In a robot's wrist, a pair of mitre gears turns the drive through a right angle. This shaft takes it from the second gear to a gear set. Origin: the point where the two gear axes cross; z runs along this shaft.

The gear has an 8 mm bore, its back at z = 21 and an M3 set screw at 16.5. The other gear's shaft, of the same diameter, starts 8 mm from the origin on its own axis. Two 8 × 16 × 5 bearings sit at z = 21 to 26 and 36 to 41. The gear set's wave generator, bore 8, fills z = 43 to 56, with an M3 set screw at 52.5.

Peak torque is 0.32 N m at up to 4,200 rpm, reversing constantly. Everything runs in grease, and no seal touches the shaft. 1,000 a year.

Everything on this shaft is bored 8 mm, so the diameter is given, and I only check it. At the teeth, about 8.4 mm from the origin, 0.32 N m makes roughly 40 N. That acts 15 mm before the middle of the first bearing: 600 / 50 = 12 MPa. Plain C45 is ample. With no seal running on it, nothing needs hardening.

The shaft is 48 mm long, from z = 8 to 56. Starting at 8 keeps it clear of the crossing gear's shaft and still supports the gear over nearly its whole length.

One 10 mm collar, from z = 41 to 43, fills the gap between the second bearing and the generator and sets both in place. The gear's back rests against the first bearing.

The drive reverses constantly, so the set screws must not rely on friction against a round. I mill flats 3.5 mm from the axis, one under the gear and one under the generator's hub. The rest is turned in collets from both ends.

The part in CadQuery (millimetres):

```python
"""Mitre shaft."""

import cadquery as cq

BREAK = 0.3  # chamfer of turned edges

FLAT = 3.5  # from the axis to the flat of the 8 mm shafts
SPLINE_THICK = 6
CAM_LENGTH = 13
BEARINGS = {"688": (8, 16, 5)}
MITRE_BACK = 21
J6_INPUT = 43
SHAFT, _, BEARING_WIDTH = BEARINGS["688"]
J6_BEARINGS = (MITRE_BACK, J6_INPUT - 7)
J6_COLLAR = J6_BEARINGS[1] + BEARING_WIDTH
START, END = 8, J6_INPUT + CAM_LENGTH
COLLAR = 10
MITRE_SHAFT_FLATS = [(START, MITRE_BACK - 1), (J6_INPUT + SPLINE_THICK, END)]


def turned(diameter, z0, z1):
    """A cylinder about z from z0 to z1, with both edges chamfered."""
    return (
        cq.Workplane("XY", origin=(0, 0, z0))
        .circle(diameter / 2)
        .extrude(z1 - z0)
        .faces("<Z or >Z")
        .edges()
        .chamfer(BREAK)
    )


shaft = turned(SHAFT, START, END).union(turned(COLLAR, J6_COLLAR, J6_INPUT))

for z0, z1 in MITRE_SHAFT_FLATS:
    shaft = shaft.cut(
        cq.Workplane("XY", origin=(FLAT, 0, z0))
        .box(SHAFT - FLAT, 2 * SHAFT, z1 - z0, centered=(False, True, False))
    )

result = shaft
```
